- An upright or sideways arm in a camera gimbal, with a motor drive at one end and a square corner joint at the other.
- Datum: drive axis, on the drive's mounting face.
- Drive: 60 mm flange, four M3 screws on a 40 mm circle at 45°, 135° and so on, 3 mm dowels at y = 20 and -18, its lead at x = 20 (5 mm bush), a harness through the centre (13 mm bush).
- Corner: a beam lies across the end at x = 110. Its three M4 screws come in along x at y = 0 and ±18, its two 3 mm dowels at y = ±9, all 6 mm from the datum face.
- Three 3 mm harness cables change sides between drive and corner.
- Load: 1.5 kg carried 150 mm out from the face, 3 g in a hard landing. Sag blurs the picture.
- Rain, dust. 120 a year.

Stiffness matters more than strength. The load is 1.5 × 9.81 × 3 × 0.15 = 6.6 N·m all along the arm. A plain 3 mm plate would carry it but flex. I mill a shallow tray instead: 56 mm wide and 12 mm deep, with floor and rim both 3 mm. At the window, its weakest section clear of the drive, it is about 20 times as stiff as a flat plate with the same window, at 32 MPa.

The drive end is round, the other end square. There the pocket stops 15 mm short and leaves a solid block for the three M4 threads, 9 mm deep, and two dowels that set the corner. The screws lie at mid-depth, 6 mm from the edge the joint pries on, so they share about 1,200 N.

A slot of 34 × 16 mm in the floor, centred at x = 62, lets the three cables through side by side.

It is milled from 6061-T6 and drilled, since the dowel holes need the accuracy, then tumbled and anodised.

CAD program (build123d, mm):

```python
"""Yoke arm."""

from build123d import *

M3_CLEAR = 3.4
DOWEL_D, DOWEL_LEN, DOWEL_CLEAR, DOWEL_PROUD = 3, 6, 3.1, 2.5
PIN_PRESS = 0.02
DRIVE_PCD = 40
DRIVE_LEAD_R = 20
DRIVE_LEAD_D = 5
DRIVE_DOWELS = [(0, DRIVE_PCD / 2), (0, -DRIVE_PCD / 2 + 2)]  # uneven, so a drive fits one way only
LINK_W, LINK_T, LINK_FLOOR, LINK_WALL, LINK_PITCH, LINK_TAP = 56, 12, 3, 3, 18, 9
LINK_LEN, HARNESS_HOLE = 110, 13
CUT = Mode.SUBTRACT


def bolt_circle(pcd):
    return [Rot(0, 0, a) * Pos(pcd / 2, 0) for a in (45, 135, 225, 315)]


def drive_holes(lead, slotted=False):
    """Where a gimbal drive is screwed on: its four screws, two dowels, the harness and, at its fixed face, its own lead."""
    with BuildSketch() as sketch:
        Circle(HARNESS_HOLE / 2)
        with Locations(bolt_circle(DRIVE_PCD)):
            Circle(M3_CLEAR / 2)
        with Locations(DRIVE_DOWELS):
            Circle(DOWEL_CLEAR / 2)
        if slotted:  # in cut and printed pieces the second dowel only clocks
            with Locations(DRIVE_DOWELS[1]):
                SlotOverall(DOWEL_CLEAR + 1, DOWEL_CLEAR, rotation=90)
        if lead:
            with Locations((DRIVE_LEAD_R, 0)):
                Circle(DRIVE_LEAD_D / 2)
    return sketch.sketch


def link_outline(length, width, corner):
    """Round about the drive's axis, square at x = length."""
    with BuildSketch() as sketch:
        Circle(width / 2)
        Rectangle(length, width, align=(Align.MIN, Align.CENTER))
        fillet(sketch.vertices().group_by(Axis.X)[-1], corner)
    return sketch.sketch


def link_pocket(length):
    return link_outline(length - LINK_T - 3, LINK_W - 2 * LINK_WALL, 6)


def link_window():
    with BuildSketch() as sketch:
        with Locations((62, 0)):
            SlotOverall(34, 16)
    return sketch.sketch


def link(length, lead):
    with BuildPart() as part:
        extrude(link_outline(length, LINK_W, 1), amount=LINK_T)
        extrude(Pos(0, 0, LINK_FLOOR) * link_pocket(length), amount=LINK_T, mode=CUT)
        extrude(drive_holes(lead), amount=LINK_FLOOR, mode=CUT)
    return part.part


def yoke_taps():
    return [Pos(LINK_LEN, s * LINK_PITCH, LINK_T / 2) * Rot(0, 90, 0) for s in (1, 0, -1)]


def yoke_dowels():
    return [Pos(LINK_LEN, s * LINK_PITCH / 2, LINK_T / 2) * Rot(0, 90, 0) for s in (1, -1)]


with BuildPart() as part:
    add(link(LINK_LEN, True))
    extrude(link_window(), amount=LINK_FLOOR, mode=CUT)
    with Locations(yoke_taps()):
        Hole(2, LINK_TAP)
    with Locations(yoke_dowels()):
        Hole((DOWEL_D - PIN_PRESS) / 2, DOWEL_LEN - DOWEL_PROUD)

result = part.part
```
